We need a lid for the encoder chamber at the rear of a servo motor, 8,000 a year. Take the chamber's joint face as datum, with distances rearward.

The chamber has an 88 mm bore to centre in, 6 mm deep and narrower beyond. Four M4 threads, 9 mm deep, sit at (−41.5, 27.5) and every quarter turn from there. The outline there is about 97 mm across, with the corners relieved round (±40.7, ±40.7) so that a long key can reach the mounting bolts; keep those corners free. The encoder, 36.5 mm across, stands 2.5 mm out of the chamber on the axis.

The lid must keep out hosed water at IP65 and take knocks in a parcel. Service staff must be able to lift it off a tight seal without marking the sealing surfaces. There is 20 mm of room behind the joint.

Thin walls and a steady volume point to a pressure die casting in A380, with only the spigot and joint face turned.

The spigot goes 5 mm into the bore with 0.04 mm of play. Its groove holds a 1.5 mm O-ring squeezed by 0.35 mm, so sealing does not depend on how hard the screws clamp. The middle rises to 9 mm with a 2.5 mm wall, which leaves 4 mm over the encoder.

At each corner a recess open to the outside takes the screw head on a 2.5 mm lug. An M4 × 10 screw then has 7.5 mm in the thread. The heads stay below the raised middle, which meets a flat surface first.

Two notches 1.5 mm deep in the joint face, on opposite corners, take a screwdriver. They lie outside the O-ring, so prying cannot scratch its seat.

CAD program (CadQuery, mm):

```python
"""Rear cover."""

from math import cos, radians, sin, tan
import cadquery as cq

MOUNT_CIRCLE = 115
MOUNT_XY = MOUNT_CIRCLE / 2 * cos(radians(45))
REAR_X = 185
COVER_X = 226.5
LENGTH = 235.5
REAR_LENGTH = COVER_X - REAR_X
BODY, TOP_FLAT, LOBE_TOP, SHOULDER, RELIEF_R, EDGE_R = 98.5, 52, 46, 45.2, 8, 1.5
TOP, LEDGE = BODY / 2, MOUNT_XY - RELIEF_R
COVER_SCREW = (-41.5, 27.5)  # repeats every quarter turn
COVER_SCREWS = [(x, y) for x, y in [COVER_SCREW] for x, y in [(x, y), (-y, x), (-x, -y), (y, -x)]]
M4_CLOSE = 4.3
STOCK, FINE_STOCK = 1, 0.5
REAR_DRAFT = 0.75
COVER_DRAFT = 2.2
SPIGOT, SPIGOT_PLAY, LEAD_IN, ROOT_R = 5, 0.04, 0.5, 1.5
GROOVE_AT = 1.5
GROOVE_WIDTH = 2
GROOVE_DEPTH = 1.15
REAR_BORE = 88
COVER_RIM, COVER_EDGE, COVER_LUG, COVER_RECESS = 5, 1, 2.5, 5
COVER_WALL, COVER_DOME = 2.5, 80
PRY_NOTCH, PRY_DEPTH, PRY_AT, PRY_ANGLES = 8, 1.5, 50, (45, 225)  # for a screwdriver, outside the O-ring


def polar(radius, angle):
    return radius * cos(radians(angle)), radius * sin(radians(angle))


def slope(length, angle):
    return length * tan(radians(angle))


def turned(*corners):
    """A round piece from half its section, as (radius, z)."""
    return cq.Workplane("XZ").polyline(corners).close().revolve()


def body_section():
    """Flat top and bottom, crowned sides, corners relieved for the mounting bolts."""
    wire = (
        cq.Workplane("XY")
        .moveTo(LEDGE, LEDGE)
        .lineTo(LEDGE, LOBE_TOP)
        .lineTo(TOP_FLAT / 2, TOP)
        .lineTo(-TOP_FLAT / 2, TOP)
        .lineTo(-LEDGE, LOBE_TOP)
        .lineTo(-LEDGE, LEDGE)
        .lineTo(-SHOULDER, LEDGE)
        .threePointArc((-TOP, 0), (-SHOULDER, -LEDGE))
        .lineTo(-LEDGE, -LEDGE)
        .lineTo(-LEDGE, -LOBE_TOP)
        .lineTo(-TOP_FLAT / 2, -TOP)
        .lineTo(TOP_FLAT / 2, -TOP)
        .lineTo(LEDGE, -LOBE_TOP)
        .lineTo(LEDGE, -LEDGE)
        .lineTo(SHOULDER, -LEDGE)
        .threePointArc((TOP, 0), (SHOULDER, LEDGE))
        .close()
        .val()
    )
    face = cq.Face.makeFromWires(wire)
    face = face.fillet2D(RELIEF_R, [v for v in face.Vertices() if abs(v.X) < MOUNT_XY and abs(v.Y) < MOUNT_XY])
    face = face.fillet2D(EDGE_R, [v for v in face.Vertices() if abs(v.Y) > LOBE_TOP - 0.1 or abs(v.X) > SHOULDER - 0.1])
    return face.outerWire()


front, crown, dome = -SPIGOT - FINE_STOCK, LENGTH - COVER_X, COVER_DOME / 2

# the rim, drafted from the joint face
inset = slope(REAR_LENGTH + STOCK, REAR_DRAFT) + slope(FINE_STOCK, COVER_DRAFT)
cover = (
    cq.Workplane("XY")
    .add(body_section())
    .toPending()
    .offset2D(-inset)
    .extrude(COVER_RIM - COVER_EDGE, taper=COVER_DRAFT)
    .faces(">Z")
    .wires()
    .toPending()
    .extrude(COVER_EDGE, taper=30)
)

# round a screw's head, open to the corner
recess = (
    cq.Workplane("XY", origin=(COVER_SCREW[0] - COVER_RECESS, COVER_SCREW[1] + COVER_RECESS / 2, COVER_LUG))
    .placeSketch(cq.Sketch().rect(4 * COVER_RECESS - 1, 3 * COVER_RECESS).vertices().fillet(COVER_RECESS - 1).reset())
    .extrude(COVER_RIM, taper=-7)
)
for angle in (0, 90, 180, 270):
    cover = cover.cut(recess.rotate((0, 0, 0), (0, 0, 1), angle))

# the dome
cover = cover.union(
    turned((0, COVER_RIM / 2), (dome + 2, COVER_RIM / 2), (dome - 4, crown), (0, crown))
    .faces(">Z").edges().fillet(3)
)

# the spigot with its O-ring groove
r, low = (REAR_BORE - SPIGOT_PLAY) / 2, REAR_BORE / 2 - GROOVE_DEPTH
cover = cover.union(
    turned(
        (0, 0), (r, 0), (r, -GROOVE_AT), (low, -GROOVE_AT),
        (low, -GROOVE_AT - GROOVE_WIDTH), (r, -GROOVE_AT - GROOVE_WIDTH),
        (r, -SPIGOT + LEAD_IN), (r - LEAD_IN, -SPIGOT), (0, -SPIGOT),
    )
)

# the hollow under the dome
hollow = (
    turned((0, front), (dome + 0.6, front), (dome, 1.5), (dome - 5, crown - COVER_WALL), (0, crown - COVER_WALL))
    .edges(cq.selectors.RadiusNthSelector(1)).fillet(2)
    .faces(">Z").edges().fillet(ROOT_R)
)
cover = cover.cut(hollow)

# screw holes and pry notches
cover = cover.cut(cq.Workplane("XY").pushPoints(COVER_SCREWS).circle(M4_CLOSE / 2).extrude(COVER_RIM))
cover = cover.cut(
    cq.Workplane("XY")
    .pushPoints([polar(PRY_AT, a) for a in PRY_ANGLES])
    .circle(PRY_NOTCH / 2)
    .extrude(PRY_DEPTH)
)

result = cover
```
